This circuit board is the back of a small mouse robot: shell and main circuit in one. 4,000 a year.

Datum: middle of the nose edge, x toward the tail, y to the right.

- Two side boards are soldered along its flanks, which start at y = ±5.7 and open 13° each to x = 76.
- A battery board's tab, 3.6 x 1.6 mm, passes through at x = 33.6, leaning 17° lengthwise.
- Folded whisker wires, 1.5 mm wide, are soldered in at (2.4, ±1.7).
- Tail pin: 1.9 mm shank at (78.4, 0), under a 7 mm flange that needs full support. Contact ring: 0.7 mm leg at (76.2, 4.3).
- It carries a relay (eight pins of a DIP-16 grid), a DIP-8 amplifier, a transistor, two resistors, a capacitor, an LED and a rear slide switch. Leads are 0.5 mm square.
- All bodies but the switch's hang inside. The battery leaves 8.1 mm, the amplifier's depth, only behind x = 59.
- 9 V, 0.45 A at most.

The board is structure and wiring at once, so it is 1.6 mm FR4, etched, plated through and routed. Its flanks follow the side boards and end 46.5 mm apart. Behind them the rear edge bows out to x = 82, which just carries the tail pin's flange: 78.4 + 3.5 = 81.9 mm.

The leaning tab needs 1.6/cos 17° + 1.6 x tan 17° = 2.16 mm lengthwise, so its slot is 2.6 mm wide and 5.6 mm long, with solder filling the rest. The whisker holes are 1.7 mm, the tail pin's 2.0 mm. All leads and the ring's leg share one 0.9 mm hole size.

The relay goes ahead of the battery board, where the battery doesn't reach. The amplifier is centred at x = 64.4, behind the 8.1 mm line. Small 0.5 mm vias along both flanks bring the circuit to the seams.

CAD program (FreeCAD, mm):

```python
"""Top board."""

import FreeCAD as App
import Part
from FreeCAD import Vector
from math import cos, radians, sin, tan

LEFT, RIGHT = -1, 1
SIDES = (LEFT, RIGHT)
BOARD = 1.6
TAPER = 13  # each seam to the middle line
FLARE = 30  # side boards, outward from square
NOSE_HALF = 5.7
CORNER_X = 76
TOP_LENGTH = 82
CORNER_HALF = NOSE_HALF + CORNER_X * tan(radians(TAPER))
SEAMS = {"plus": 6.6, "motor": 20, "eye": 44.2, "feeler": 55.7, "middle": 74.3}
SEAM_VIAS = {**SEAMS, "plus": 5.6, "eye": 43.2, "feeler": 53}
SEAM_VIA_INSET = (1.9, 1.4)  # top board, side board
VIA_HOLE = 0.5
GRID = 2.54
LEAD_HOLE = 0.9
RELAY_X = 27.2  # coil pins; the contacts follow on the DIP-16 grid
RELAY_STEPS = (0, 3, 5, 7)
AMPLIFIER_X = 64.4
BASE_RESISTOR_X = 54.7
TRANSISTOR_AT = (67.6, 14.8)
TIMING_CAP_AT = (68.5, -16)
LAMP_AT = (73.5, 7.6)
LAMP_RESISTOR_AT = (76.7, 15)
LAMP_RESISTOR_TURN = -72
RAIL_PAD_AT = (73, -0.5)
TEST_PAD_AT = (25.3, 10.1)
EYE_VIA_AT = (34.8, 6.2)
LEFT_EYE_VIA_AT = (41.3, -11.1)
BATTERY_PAD_AT = (35.4, 12.1)
WHISKER_ROOT_Y = 1.7
WHISKER_HOLE = 1.7
WHISKER_RING_AT = (3, 3.1)
TAIL_X = 78.4
PIN_HOLE = 2
RING_FOOT = (76.2, 4.3)
SWITCH_AT = (76.8, -13.2)
SWITCH_TURN = -12
SWITCH_SIZE = (4, 9.6, 2.5)
SWITCH_NECK = 0.6
CROSS_X = 33.6
SLOT = (5.6, 2.6)
SEAM_START = Vector(0, -NOSE_HALF, -BOARD)  # left seam; the boards meet at their inner edges
ALONG = Vector(cos(radians(TAPER)), -sin(radians(TAPER)), 0)
LEVEL_OUT = Vector(-sin(radians(TAPER)), -cos(radians(TAPER)), 0)
DOWN = LEVEL_OUT * sin(radians(FLARE)) - Vector(0, 0, cos(radians(FLARE)))
OUT = LEVEL_OUT * cos(radians(FLARE)) + Vector(0, 0, sin(radians(FLARE)))


def across(v, side):
    """A point or direction of the left side, for either side."""
    return Vector(v.x, -side * v.y, v.z)


def on_side(u, v, out=0.0, side=LEFT):
    """A point of a side board: along the seam, down from it, out from the inner face."""
    return across(SEAM_START + ALONG * u + DOWN * v + OUT * out, side)


def by_seam(u, inset, side):
    """x and y on the top board: along a seam, and in from it."""
    return tuple(across(SEAM_START + ALONG * u - LEVEL_OUT * inset, side))[:2]


def flat(spot, side=LEFT):
    """A spot of a side board in that board's own x and y."""
    return spot[0], side * spot[1]


def row(middle, turn, pitch, count):
    """Lead holes in a line."""
    steps = [(k - (count - 1) / 2) * pitch for k in range(count)]
    return [(middle[0] + s * cos(radians(turn)), middle[1] + s * sin(radians(turn))) for s in steps]


def pair(spot):
    """A spot of the top board, on the left and on the right."""
    return [flat(spot, side) for side in SIDES]


def holes(spots, diameter):
    """Cylinders through the board."""
    return [Part.makeCylinder(diameter / 2, BOARD, Vector(x, y, 0)) for x, y in spots]


RING_MIDDLE = on_side(*WHISKER_RING_AT, BOARD / 2)
WHISKER_ROOTS = {side: (RING_MIDDLE.x, side * WHISKER_ROOT_Y) for side in SIDES}
SWITCH_PLACE = App.Placement(Vector(*SWITCH_AT, 0), App.Rotation(Vector(0, 0, 1), SWITCH_TURN))
SWITCH_PIN_X = -SWITCH_SIZE[0] / 2 - SWITCH_NECK
RELAY_PINS = [(RELAY_X - n * GRID, side * 1.5 * GRID) for side, steps in ((LEFT, RELAY_STEPS), (RIGHT, RELAY_STEPS[::-1])) for n in steps]
AMPLIFIER_PINS = row((AMPLIFIER_X - 1.5 * GRID, 0), 90, GRID, 4) + row((AMPLIFIER_X + 1.5 * GRID, 0), -90, GRID, 4)
PART_PINS = {
    "K1": RELAY_PINS,
    "U1": AMPLIFIER_PINS,
    "Q1": row(TRANSISTOR_AT, 180, GRID, 3),
    "R1": row((BASE_RESISTOR_X, 0), 90, 3 * GRID, 2),
    "R2": row(LAMP_RESISTOR_AT, LAMP_RESISTOR_TURN, 3 * GRID, 2),
    "C1": row(TIMING_CAP_AT, 180, 2.5, 2),
    "D2": row(LAMP_AT, -90, GRID, 2),
    "SW1": row(tuple(SWITCH_PLACE.multVec(Vector(SWITCH_PIN_X, 0, 0)))[:2], 90 + SWITCH_TURN, GRID, 3),
}
TOP_VIAS = {(name, side): by_seam(u, SEAM_VIA_INSET[0], side) for name, u in SEAM_VIAS.items() for side in SIDES}

corners = [
    Vector(CORNER_X, CORNER_HALF, 0),
    Vector(0, NOSE_HALF, 0),
    Vector(0, -NOSE_HALF, 0),
    Vector(CORNER_X, -CORNER_HALF, 0),
]
tail = Part.Arc(corners[-1], Vector(TOP_LENGTH, 0, 0), corners[0]).toShape()
outline = Part.Wire(Part.makePolygon(corners).Edges + [tail])
board = Part.Face(outline).extrude(Vector(0, 0, BOARD))

r = SLOT[1] / 2
s = SLOT[0] / 2 - r
a = Vector(CROSS_X + r, -s, 0)
b = Vector(CROSS_X + r, s, 0)
c = Vector(CROSS_X - r, s, 0)
d = Vector(CROSS_X - r, -s, 0)
slot_wire = Part.Wire([
    Part.LineSegment(a, b).toShape(),
    Part.Arc(b, Vector(CROSS_X, s + r, 0), c).toShape(),
    Part.LineSegment(c, d).toShape(),
    Part.Arc(d, Vector(CROSS_X, -s - r, 0), a).toShape(),
])
slot = Part.Face(slot_wire).extrude(Vector(0, 0, BOARD))

lead_spots = [RING_FOOT, RAIL_PAD_AT, *pair(TEST_PAD_AT), *pair(BATTERY_PAD_AT), *(pin for pins in PART_PINS.values() for pin in pins)]
via_spots = [*TOP_VIAS.values(), *pair(EYE_VIA_AT), LEFT_EYE_VIA_AT]

result = board.cut([
    slot,
    *holes(WHISKER_ROOTS.values(), WHISKER_HOLE),
    *holes([(TAIL_X, 0)], PIN_HOLE),
    *holes(lead_spots, LEAD_HOLE),
    *holes(via_spots, VIA_HOLE),
])
Part.show(result)
```
